A hose conduit runs round the front of a robot's turning column, and at two places its clamp has to stand out beyond the column's rim. Design the support; both places take the same one.

The column's top offers two M8 threads, 14 mm deep and 44 mm apart, side by side along the rim. The clamp's middle belongs 75 mm further out from the line through them. Its foot is 84 x 32 mm with 6 mm corner radii and two 9 mm holes 60 mm apart, and its long side runs parallel to that line. Screws go in from above in both cases, as there is no room for nuts below.

Allow 200 N at the clamp, which is more than the weight of all the robot's cables and hoses. Fitters reach past it, so no sharp edges. Volume: 3,000 a year.

A flat plate does this without a bend: the clamp lies 8 mm above the column's top, and further out. I laser-cut it from 8 mm S235, tap it, and tumble it to take the sharpness off.

The plate is 109 x 88 mm with 8 mm corners, which carries the clamp's whole foot with 1 to 2 mm to spare. Two 9 mm holes take the column's screws. The clamp's two holes are tapped M8 right through, so no nuts are needed, and the 8 mm thickness gives a thread as long as its diameter.

Bending is greatest at the line of the column's screws: 200 N × 75 mm = 15 N m. The section left beside the two holes is 70 x 8 mm, and sees 20 MPa. The thickness thus comes from the threads and not from the load.

The part in OpenSCAD (millimetres):

```openscad
// Outrigger. The origin lies on its underside, below the clamp's middle; X points outward, and the column's screws are at X = -75.

$fn = 96;

SCREW = 8;
CLEARANCE = 9;
CLAMP_SCREWS = [[-30, 0], [30, 0]];
OUTRIGGER_SHEET = 8;
OUTRIGGER_SCREWS = [[-75, 22], [-75, -22]];
CORNER = 8;
eps = 1;

module oblong(x0, x1, y0, y1, r) {
    offset(r = r) offset(delta = -r)
        translate([x0, y0]) square([x1 - x0, y1 - y0]);
}

module drill(spots, d) {
    for (spot = spots)
        translate([spot.x, spot.y, -eps])
            cylinder(h = OUTRIGGER_SHEET + 2 * eps, d = d);
}

difference() {
    linear_extrude(height = OUTRIGGER_SHEET)
        oblong(-92, 17, -44, 44, CORNER);

    drill(OUTRIGGER_SCREWS, CLEARANCE);
    rotate([0, 0, 90]) drill(CLAMP_SCREWS, SCREW);
}
```
